- A fixed axle for a robot's 165 mm hub-motor wheel; the wheel turns round it. Datum: the wheel's middle plane, outward positive, mm.
- Arm: grips it from -54.9 to -29.1 in a 16 mm half-round seat, with a flat clamp plate 6.5 mm from the axis.
- Bearings: 17 x 35 x 10 from -25 to -15, and 15 x 32 x 9 from 9 to 18. The wheel's side cover is screwed shut over them and must not preload the balls.
- Stator: 18 mm bore from -3 to 8, with a flat 8 mm from the axis. It reacts 10 N m.
- A 7 mm motor lead enters at the inboard end. Its jacket ends inside the axle at -22; only its cores, in glass-fibre sleeves, go on, and must reach the winding between -14 and -3.
- Worst load: 520 N up at the tread and 260 N sideways at the floor.
- Needed: 4,000 a year.

Two bearings, a stator and a clamp sit in a row on one line, which makes this a turned part: C45 bar, 75 mm long, with the seats ground between centres.

A 22 mm collar separates the inboard bearing from the stator. The outboard shoulder stops at 8.75, 0.25 mm short of its bearing, so the cover's screws close on the wheel and not on the balls.

The lead needs an 8 mm bore, drilled 53 mm deep from the inboard end. Its cores, free of the 7 mm jacket, come out through a 6 mm slot cut into the thick collar, away from the most heavily bent section.

That section is at the arm's face: 520 N x 29 mm + 260 N x 82.5 mm = 37 N m. Bored and flatted, the 16 mm end has about 333 mm³, which gives 110 MPa, comfortable for C45. The two milled flats, for clamp plate and stator, take the motor's torque without keys.

The part in CadQuery (millimetres):

```python
"""Axle. Fixed and hollow; one flat for the cap, one for the stator, and a slot where the lead leaves the bore."""

import math
import cadquery as cq

AXLE_D = 16
AXLE_FLAT = 6.5
AXLE_BORE = 8
STATOR_BORE = 18
HUB_BEARING_Z, END_PLAY = 9, 0.25  # the hub's bearing stands clear of the axle's shoulder, so that the cover's screws don't load the balls
AXLE_STEPS = [(AXLE_D - 0.02, -57, -29.1), (17, -29.1, -15), (22, -15, -3), (STATOR_BORE + 0.03, -3, HUB_BEARING_Z - END_PLAY), (15, HUB_BEARING_Z - END_PLAY, 18)]  # diameter, from, to; ISO 15 bearings 6003 and 6002
STATOR_FLAT = 8
LEAD_SLOT = (6, -14, -3)
SLOT_FLOOR = 1


def tan(degrees):
    return math.tan(math.radians(degrees))


def lathe(outline):
    """Revolves an outline of (diameter, z) about Z."""
    return cq.Workplane("XZ").polyline([(d / 2, z) for d, z in outline]).close().revolve(360, (0, 0, 0), (0, 1, 0))


def stepped(steps, bore_d, c=0.5):
    """The outline of a shaft of (diameter, from, to) steps, chamfered at both ends."""
    rim = [point for d, a, b in steps for point in ((d, a), (d, b))]
    (d0, z0), (d1, z1) = rim[0], rim[-1]
    return [(bore_d, z0), (d0 - 2 * c, z0), (d0, z0 + c), *rim[1:-1], (d1, z1 - c), (d1 - 2 * c, z1), (bore_d, z1)]


def flat(x, z_from, z_to):
    """What a flat at x takes off the shaft."""
    return cq.Workplane("XY", origin=(x, 0, z_from)).box(20, 40, z_to - z_from, centered=(False, True, False))


AXLE_DRILL = 53

start, (slot, slot_from, slot_to) = AXLE_STEPS[0][1], LEAD_SLOT
drill = lathe([
    (0, start),
    (AXLE_BORE, start),
    (AXLE_BORE, start + AXLE_DRILL),
    (0, start + AXLE_DRILL + AXLE_BORE / 2 / tan(70)),
])
lead_slot = (
    cq.Workplane("YZ", origin=(SLOT_FLOOR, 0, (slot_from + slot_to) / 2))
    .slot2D(slot_to - slot_from, slot, 90)
    .extrude(15)
)
axle = (
    lathe(stepped(AXLE_STEPS, 0))
    .cut(drill)
    .cut(flat(AXLE_FLAT, start - 1, AXLE_STEPS[0][2]))
    .cut(flat(STATOR_FLAT, *AXLE_STEPS[3][1:]))
    .cut(lead_slot)
)

result = axle
```
